The right bogie of a six-wheeled rover is two beams, one to the middle wheel and one to the rear wheel, joined at a pivot. This part is the joint.

Datum: the pivot's axis, mid-width; x outboard, y forward, z up.

- Pivot: a fixed 7.95 mm shaft along x. The part turns on it on two 8 x 22 x 7 mm ball bearings, between stops at x -18 and +18.3.
- Middle beam: 15 mm square, at x 7, aimed from the axis forward and 24° down, starting 15 mm from it.
- Rear beam: 15 mm square, starting at (-2, -13, 2), running rearward, 11.5° outboard and 9° up.
- Both beams have M3 threads 11.5 and 24 mm from the end, in top and sides.
- Swing ends at ±30° against a fixed tooth, x -19.5 to -11.5, radius 16.5 to 26, spanning 20° either side of straight down.
- On top it holds a cable connector, 26 x 14 x 7 mm, lying along x.
- Loads: 77 N upward at x 56; 23 N outward, 141 mm below the axis and 147 mm behind it.
- 20 a year.

Two beams leave at odd angles from one pivot, and only 20 are needed, so I print the hub in PETG. It stands on its inboard face. The bearing pockets are then upright and round, and the layers run along both beams, in the direction in which they bend.

The hub is 36 mm wide, which leaves 0.3 mm of play and puts the bearings' middles 29 mm apart. The outer bearing then takes (77 × 70.5 + 23 × 141) / 29 = 299 N upright and 23 × 147 / 29 = 117 N level, or 321 N together. At 31 mm across, the hub leaves 4.3 mm of wall round the 22.4 mm pockets, and 3.5 mm where the beams' sockets cut into it. Crush ribs in the pockets grip the bearings.

Each beam sits 31 mm deep in a socket with 3.5 mm walls. Two screws from above and two from the side draw it into one corner, so print tolerance does not become wobble.

Two teeth start 50° from straight down, which gives 30° to the fixed tooth. A shallow cradle on top holds the connector, with tunnels for two cable ties.

The model, in FreeCAD:

```python
"""Right bogie hub."""

import math
import FreeCAD as App
import Part
from FreeCAD import Vector

M3_HOLE, M3_BORE = 3.4, 7.6                     # clearance hole; counterbore for head and washer
BEARING_D = 22
BEARING_W = 7
POCKET_D, RIB_TIPS_D, CRUSH_RIB_D = 22.4, 21.92, 4   # a printed pocket grips its 608 by crush ribs
SHOULDER_D = 19
LEAD_IN = 0.5
BEAM = 15
HALF = BEAM / 2
FLANGE = 3.5
PLAY = 0.3
SOCKET_L = 31
SEAT = HALF + FLANGE                            # from a beam's axis to the face under a washer
PAIR_PITCH = 12.5
END_HOLES = (11.5, 11.5 + PAIR_PITCH)           # from a beam's end
WHEEL_R = 60
MIDDLE_WHEEL = Vector(260, -12, WHEEL_R)
BOGIE_AT, BOGIE_W, BOGIE_R = Vector(190, -108, 141), 36, 15.5
MIDDLE_BEAM_X = 197
BOGIE_RANGE = 30
TOOTH_R, TOOTH_ANGLE = 26, 40                   # the bogie's stop
CRADLE_HALF, CRADLE_FLOOR, CRADLE_TUNNEL = 9, 20.5, 18.5   # seat of the leg's connector on the bogie hub
LEG_PLUG_X, CRADLE_TIES = 1, {"Lead tie": -14, "Connector tie": 9}   # from the hub's middle, outward
KNUCKLE_ROOF = 46
CONNECTORS = {"Pack": (15.6, 8.1, 12, 10, 7.2), "Feed": (10.2, 5.2, 9, 9, 5), "Charge": (7.9, 8.5, 9.4, 6, 3.96),
              "Converter": (7.4, 5.8, 7, 4, 2.5), "Meter": (5.9, 4.5, 6, 3, 2), "Leg": (14, 7, 16, 10, 4.2)}
TIE_W, TIE_T = 3.6, 1
X, Y, Z = Vector(1, 0, 0), Vector(0, 1, 0), Vector(0, 0, 1)


def beam_plane(start, toward):
    """A beam's own axes: x along it from its end, z its upper face."""
    along = (toward - start).normalize()
    up = (Z - along * along.z).normalize()
    return App.Placement(start, App.Rotation(along, up.cross(along), up, "ZXY"))


def seen_from(plane, origin):
    return App.Placement(plane.Base - origin, plane.Rotation)


def beam_from_bogie(x, slope, gap):
    along = Vector(0, math.cos(math.radians(slope)), math.sin(math.radians(slope)))
    start = Vector(x, BOGIE_AT.y, BOGIE_AT.z) + along * gap
    return beam_plane(start, start + along)


TO_AXLE = Vector(0, MIDDLE_WHEEL.y - BOGIE_AT.y, MIDDLE_WHEEL.z - BOGIE_AT.z)
MIDDLE_SLOPE = math.degrees(math.atan2(TO_AXLE.z, TO_AXLE.y) + math.asin((KNUCKLE_ROOF - SEAT) / TO_AXLE.Length))
MIDDLE_BEAM = beam_from_bogie(MIDDLE_BEAM_X, MIDDLE_SLOPE, 15)
REAR_BEAM = beam_plane(Vector(188, -121, 143), Vector(211, -234, 161))


def block(x, y, z, at=App.Placement()):
    """A box between two values on each axis."""
    box = Part.makeBox(x[1] - x[0], y[1] - y[0], z[1] - z[0], Vector(x[0], y[0], z[0]))
    return box.transformed(at.toMatrix())


def boss(d, start, way, length):
    return Part.makeCylinder(d / 2, length, start, way)


def convex_polyhedron(points):
    """The convex hull of some points, with one face for each flat facet."""
    faces, found, n = [], set(), len(points)
    for i in range(n):
        for j in range(i + 1, n):
            for k in range(j + 1, n):
                normal = (points[j] - points[i]).cross(points[k] - points[i])
                if normal.Length < 1e-6:
                    continue
                normal.normalize()
                heights = [(p - points[i]).dot(normal) for p in points]
                if max(heights) > 1e-6 and min(heights) < -1e-6:
                    continue
                facet = tuple(m for m, h in enumerate(heights) if abs(h) <= 1e-6)
                if facet in found:
                    continue
                found.add(facet)
                ring = [points[m] for m in facet]
                centre = sum(ring, Vector()) * (1 / len(ring))
                u = (ring[0] - centre).normalize()
                v = normal.cross(u)
                ring.sort(key=lambda p: math.atan2((p - centre).dot(v), (p - centre).dot(u)))
                faces.append(Part.Face(Part.makePolygon(ring + ring[:1])))
    return Part.makeSolid(Part.Shell(faces))


def cut_corners(x, y, c):
    """The corners of a rectangle, chamfered by c."""
    (x0, x1), (y0, y1) = x, y
    return [(x0 + c, y0), (x1 - c, y0), (x1, y0 + c), (x1, y1 - c), (x1 - c, y1), (x0 + c, y1), (x0, y1 - c), (x0, y0 + c)]


def corners(x, y):
    return [(x[0], y[0]), (x[1], y[0]), (x[1], y[1]), (x[0], y[1])]


def polar(r, angle):
    return r * math.cos(math.radians(angle)), r * math.sin(math.radians(angle))


def bearing_pocket(mouth, way, across, hanging=False):
    """A printed pocket for a 608, with crush ribs and a lead-in; the ribs' angles count from across.
    One that is printed with its mouth down ends in a cone. So no support stands on a face that the bearing meets."""
    r, tips = POCKET_D / 2, RIB_TIPS_D / 2
    corner = BEARING_D / 2 + BEARING_W
    depth = corner - r if hanging else BEARING_W
    pocket = boss(POCKET_D, mouth, way, depth)
    for angle in range(20, 360, 45):
        u, v = polar(tips + CRUSH_RIB_D / 2, angle)
        pocket = pocket.cut(boss(CRUSH_RIB_D, mouth + across * u + way.cross(across) * v, way, depth))
    tools = [pocket, Part.makeCone(r + LEAD_IN, r - LEAD_IN, 2 * LEAD_IN, mouth, way)]
    if hanging:
        tools.append(Part.makeCone(r, SHOULDER_D / 2, r - SHOULDER_D / 2, mouth + way * depth, way))
    return tools


def bearing_seats(start, way, length, across):
    """A pocket at each end, and between them a shoulder for the outer rings. The piece is printed on start."""
    return [boss(SHOULDER_D, start, way, length),
            *bearing_pocket(start, way, across, hanging=True),
            *bearing_pocket(start + way * length, -way, -across)]


def sector(r0, r1, a0, a1, span):
    """Part of a ring about x; angles from straight down."""
    points = [Vector(x, *polar(r, a0 - 90)) for x, r in corners(span, (r0, r1))]
    return Part.Face(Part.makePolygon(points + points[:1])).revolve(Vector(0, 0, 0), X, a1 - a0)


def screw_seat(seat, out, depth=FLANGE, room=12):
    """M3 clearance hole under a seat, and room for the head above it."""
    return [boss(M3_HOLE, seat, -out, depth + 0.1), boss(M3_BORE, seat, out, room)]


def socket_screws(plane, side):
    """Seats and directions of a socket's four screws: two on top, two on its closed side."""
    return [(plane.multVec(X * s + out * SEAT), plane.Rotation.multVec(out)) for out in (Z, Y * side) for s in END_HOLES]


def section_at(plane, s, section):
    return [plane.multVec(Vector(s, y, z)) for y, z in section]


def sleeve(plane, side, back, length=SOCKET_L, root=()):
    """The wall round a beam's end, chamfered at its mouth; it widens in flat facets to the points of root."""
    (y0, y1), (z0, z1) = sorted((side * SEAT, -side * HALF)), (-SEAT - PLAY, SEAT)
    section, mouth = cut_corners((y0, y1), (z0, z1), 1), cut_corners((y0 + 1, y1 - 1), (z0 + 1, z1 - 1), 1)
    return convex_polyhedron([*root, *section_at(plane, -back, section), *section_at(plane, length - 1, section), *section_at(plane, length, mouth)])


def socket(plane, side, length=SOCKET_L, opening=14):
    """The screws draw the beam into the corner between top and closed side; the other faces have play."""
    (y0, y1), (z0, z1) = sorted((side * HALF, -side * (HALF + opening))), (-HALF - PLAY, HALF)
    flare = corners((y0 - LEAD_IN, y1 + LEAD_IN), (z0 - LEAD_IN, z1 + LEAD_IN))
    tools = [block((-PLAY, 70), (y0, y1), (z0, z1), plane),
             convex_polyhedron(section_at(plane, length - LEAD_IN, corners((y0, y1), (z0, z1))) + section_at(plane, length, flare))]
    for seat, out in socket_screws(plane, side):
        tools += screw_seat(seat, out)
    return tools


def cut_all(part, tools):
    for tool in tools:
        part = part.cut(tool)
    return part.removeSplitter()


def blunt(part, *ways):
    """Takes the sharp tips off slanted walls, square to each way."""
    for way in ways:
        tip = max(v.Point.dot(way) for v in part.Vertexes)
        part = part.cut(block((-100, 100), (-100, 100), (0, 1), App.Placement(way * (tip - 0.4), App.Rotation(Z, way))))
    return part


def make_right_bogie_hub():
    middle, rear, w = seen_from(MIDDLE_BEAM, BOGIE_AT), seen_from(REAR_BEAM, BOGIE_AT), BOGIE_W / 2
    stop = BOGIE_RANGE + TOOTH_ANGLE / 2
    hub = boss(2 * BOGIE_R, Vector(-w, 0, 0), X, BOGIE_W)
    hub = hub.makeChamfer(0.8, [e for e in hub.Edges if isinstance(e.Curve, Part.Circle)])
    hub = hub.fuse(sleeve(middle, -1, -6, root=[Vector(x, *polar(BOGIE_R - 0.2, a)) for x in (-7, w - 1) for a in (75, 225)]))
    hub = hub.fuse(sleeve(rear, 1, -6, root=[Vector(x, *polar(BOGIE_R - 0.2, a)) for x in (-9.5, w - 1) for a in (90, 255)]))
    hub = cut_all(hub.removeSplitter(), socket(middle, -1) + socket(rear, 1))
    for first in (stop, -stop - TOOTH_ANGLE):
        hub = hub.fuse(sector(BOGIE_R - 3, TOOTH_R, first, first + TOOTH_ANGLE, (-w, -w + 8))).removeSplitter()
    hub = blunt(hub, Y, -Y, Z, -Z)
    width, _, height, grip, _ = CONNECTORS["Leg"]
    hub = hub.fuse(block((-w, w), (-CRADLE_HALF, CRADLE_HALF), (10, CRADLE_FLOOR + 1))).removeSplitter()
    tools = [block((LEG_PLUG_X - grip - PLAY, LEG_PLUG_X + height + 2), (-(width + PLAY) / 2, (width + PLAY) / 2), (CRADLE_FLOOR, CRADLE_FLOOR + 1))]
    for x in CRADLE_TIES.values():
        tools.append(block((x - TIE_W / 2 - PLAY, x + TIE_W / 2 + PLAY), (-CRADLE_HALF, CRADLE_HALF), (CRADLE_TUNNEL - TIE_T - 2 * PLAY, CRADLE_TUNNEL)))
    return cut_all(hub, tools + bearing_seats(Vector(-w, 0, 0), X, BOGIE_W, Z))


result = make_right_bogie_hub()
Part.show(result)
```
